On a pneumatic slide, a tool hangs from a plate that reaches back from the moving carriage, beneath the cylinder. This plate is the part to design.

Datum: carriage's rear face x = 0, plate reaching toward −x; centre line y = 0; tool face z = 0.

1. The carriage has clearance holes for M4 screws at y = ±17.5 and slip holes for 3 mm dowels at y = ±11, all at z = 4.5.
2. The tool is held by two M5 bolts from below, at x = −28.3 and y = ±16.
3. The tool must be trimmed at least 1 mm each way along x, and must not slip under thrust.
4. The cylinder's underside is at z = 14.5. No spanner fits between.
5. At the tool face, 170 N acts toward −x and 130 N toward +x, alternating. The tool weighs 2 kg.
6. Dry indoor air; low mass.
7. 250 a year.

The height decides this part. At 9 mm thick, with nut pockets 2 mm deep, an M5 nut starts at z = 7 and ends at 11.7. Two pitches of bolt bring that to 13.3, which leaves 1.2 mm under the cylinder. The pockets are 8.2 mm across, so they hold the nuts in place of a spanner.

Slots 8.5 x 5.5 mm and pockets 12.4 mm long allow about 1.5 mm of trim each way. M4 threads run in from the rear edge to each slot. Jack screws there push the bolts forward and back them up against the 170 N.

The plate is milled from 6061 and anodised. A 20 mm throat leaves two prongs 13.5 mm wide and saves mass. Its 6.5 mm corner radii keep metal round the dowel holes, which square corners would break into.

The front edge has two M4 threads, 9 mm deep, and two press holes for the dowels.

The model, in build123d:

```python
"""Tool plate. x = 0 on the edge that butts on the carriage, z = 0 in the middle of the thickness."""

from math import radians, tan
from types import SimpleNamespace as Sizes
from build123d import *

AXIS_HEIGHT = 36.5
EDGE = 0.4  # chamfer on the edges of the plates
LEAD = 0.3  # lead-in at the mouth of a hole
CORNER = 0.8  # radius on the corners of the plates
PITCH = {2: 0.4, 3: 0.5, 4: 0.7, 5: 0.8, 6: 1.0}
TAP_DRILL = {2: 1.6, 3: 2.5, 4: 3.3, 5: 4.2, 6: 5.0}
DRILL_POINT = 0.5 / tan(radians(59))  # height of a 118 degree point, in diameters
TOOL_L, TOOL_W, TOOL_T = 37.5, 47, 9
FORK_GAP, FORK_BASE, FORK_R = 20, 5.5, 6.5  # throat between the tool plate's prongs
SLOT_FROM, SLOT_PITCH, SLOT_L, SLOT_W = 28.3, 32, 8.5, 5.5  # for the tool's M5 bolts, from below; these stand 7 at most above the pocket's floor
NUT_POCKET = Sizes(long=12.4, across=8.2, r=1.6, deep=2)  # keeps an ISO 4032 M5 nut from turning, and under the main body
JACK_THREAD = 4
JACK_DROP = 0.5
TOOL_SCREW = 4
TOOL_SCREW_PITCH = 35
TOOL_THREAD_DEPTH = 9
DOWEL_D = 3
DOWEL_PITCH = 22
DOWEL_DEPTH = 6
DOWEL_PRESS = 0.02
PLUG_W = 14.4
CONTACT_AT = 8.5
SLEEVE_L = 24


def pair(pitch, middle=0):
    return [middle - pitch / 2, middle + pitch / 2]


def drilled_depth(thread, depth):
    """Full-diameter depth of the tap drill under a blind thread."""
    return depth + 2 * PITCH[thread]


class Revolved(BasePartObject):
    """A solid of revolution about Z, from a half section of (radius, z)."""

    def __init__(self, section, mode=Mode.ADD):
        corners = [(r, 0, z) for k, (r, z) in enumerate(section) if (r, z) != section[k - 1]]
        super().__init__(Solid.revolve(Face(Wire.make_polygon(corners)), 360, Axis.Z), mode=mode)


class Drilled(Revolved):
    """A hole down from the face, with a lead-in; point: it ends in the drill's cone."""

    def __init__(self, d, depth, lead=LEAD, point=False):
        tip = depth + point * DRILL_POINT * d
        super().__init__([(0, 0), (d / 2 + lead, 0), (d / 2, -lead), (d / 2, -depth), (0, -tip)], Mode.SUBTRACT)


class Tapped(Revolved):
    """A tapped hole down from the face; drilled: depth of the tap drill under a blind thread."""

    def __init__(self, thread, depth, drilled=None):
        r, core = thread / 2, TAP_DRILL[thread] / 2
        end = [(core, -depth), (core, -drilled), (0, -drilled - 2 * core * DRILL_POINT)] if drilled else [(0, -depth)]
        super().__init__([(0, 0), (r, 0), (r, -depth), *end], Mode.SUBTRACT)


class Outline(BaseSketchObject):
    """A face through corners (x, y, radius)."""

    def __init__(self, corners, mode=Mode.ADD):
        face = Face(Wire.make_polygon([c[:2] for c in corners]))
        for x, y, r in corners:
            if r:
                face = face.fillet_2d(r, [face.vertices().sort_by_distance((x, y, 0))[0]])
        super().__init__(face if face.normal_at().Z > 0 else -face, mode=mode)


def facing(origin, way):
    """A work plane on a face, which looks the given way."""
    return Plane(origin, z_dir=way)


TOOL_OUTLINE = [
    (-TOOL_L, -TOOL_W / 2, CORNER), (0, -TOOL_W / 2, CORNER), (0, TOOL_W / 2, CORNER), (-TOOL_L, TOOL_W / 2, CORNER),
    (-TOOL_L, FORK_GAP / 2, CORNER), (-FORK_BASE, FORK_GAP / 2, FORK_R), (-FORK_BASE, -FORK_GAP / 2, FORK_R), (-TOOL_L, -FORK_GAP / 2, CORNER),
]
SLOTS_AT = [(-SLOT_FROM, y) for y in pair(SLOT_PITCH)]


def at(x, y, z):
    return [x, y, z + AXIS_HEIGHT]


def point(place, x=0, y=0, z=0):
    return list((place * Pos(x, y, z)).position)


def way(place, x=0, y=0, z=0):
    return list((place * Pos(x, y, z)).position - place.position)


PLUG = Plane((162, 80, PLUG_W / 2), x_dir=(-1, 0, 0), z_dir=(0, 1, 0)).location
BUNDLE = [(at(83, -6, -22.5), (0.6, -0.6, -0.6)), (at(96, -17, -30), (0.9, -0.45, -0.2)), (at(118, -16, -30.5), (1, 0.3, 0)),
          (at(146, 2, -30.5), (0.7, 0.7, 0)), (at(160, 30, -30), (0.2, 1, 0.02)), (point(PLUG, z=-SLEEVE_L - 2.5), (0, 1, 0))]
STATIONS = [Plane(place, x_dir=Vector(heading).cross(Vector(0, 0, 1)), z_dir=heading).location for place, heading in BUNDLE]


def lead(d, finish, start, run, lie):
    """Not used for this plate: the run of a cable elsewhere on the slide. PLUG, BUNDLE and STATIONS serve only this and core()."""
    bundle = [["frame", point(station, *lie), way(station, z=1)] for station in STATIONS]
    end = ["frame", point(STATIONS[-1], *lie, 8), way(PLUG, z=1)]
    return {"d": d, "finish": finish, "through": [["frame", *start], *[["frame", at(*p), list(heading)] for p, heading in run], *bundle, end]}


def core(d, lie, pin):
    """Not used for this plate: one wire of such a cable, into its plug."""
    ahead = way(PLUG, z=1)
    return {"d": d, "finish": "black plastic", "through": [["frame", point(STATIONS[-1], *lie, 8), ahead], ["frame", point(PLUG, *pin, -1), ahead], ["frame", point(PLUG, *pin, CONTACT_AT), ahead]]}


with BuildPart() as plate:
    with BuildSketch():
        Outline(TOOL_OUTLINE)
    extrude(amount=TOOL_T / 2, both=True)
    chamfer(plate.faces().filter_by(Plane.XY).edges(), EDGE)
    with BuildSketch():
        with Locations(*SLOTS_AT):
            SlotOverall(SLOT_L, SLOT_W)
    extrude(amount=TOOL_T, both=True, mode=Mode.SUBTRACT)
    with BuildSketch(Plane.XY.offset(TOOL_T / 2)):
        with Locations(*SLOTS_AT):
            RectangleRounded(NUT_POCKET.long, NUT_POCKET.across, NUT_POCKET.r)
    extrude(amount=-NUT_POCKET.deep, mode=Mode.SUBTRACT)
    with Locations(*[facing((-TOOL_L, y, -JACK_DROP), (-1, 0, 0)) for y in pair(SLOT_PITCH)]):
        Tapped(JACK_THREAD, TOOL_L - SLOT_FROM)
    with Locations(*[facing((0, y, 0), (1, 0, 0)) for y in pair(TOOL_SCREW_PITCH)]):
        Tapped(TOOL_SCREW, TOOL_THREAD_DEPTH, drilled_depth(TOOL_SCREW, TOOL_THREAD_DEPTH))
    with Locations(*[facing((0, y, 0), (1, 0, 0)) for y in pair(DOWEL_PITCH)]):
        Drilled(DOWEL_D - DOWEL_PRESS, DOWEL_DEPTH + 1, point=True)

result = plate.part
```
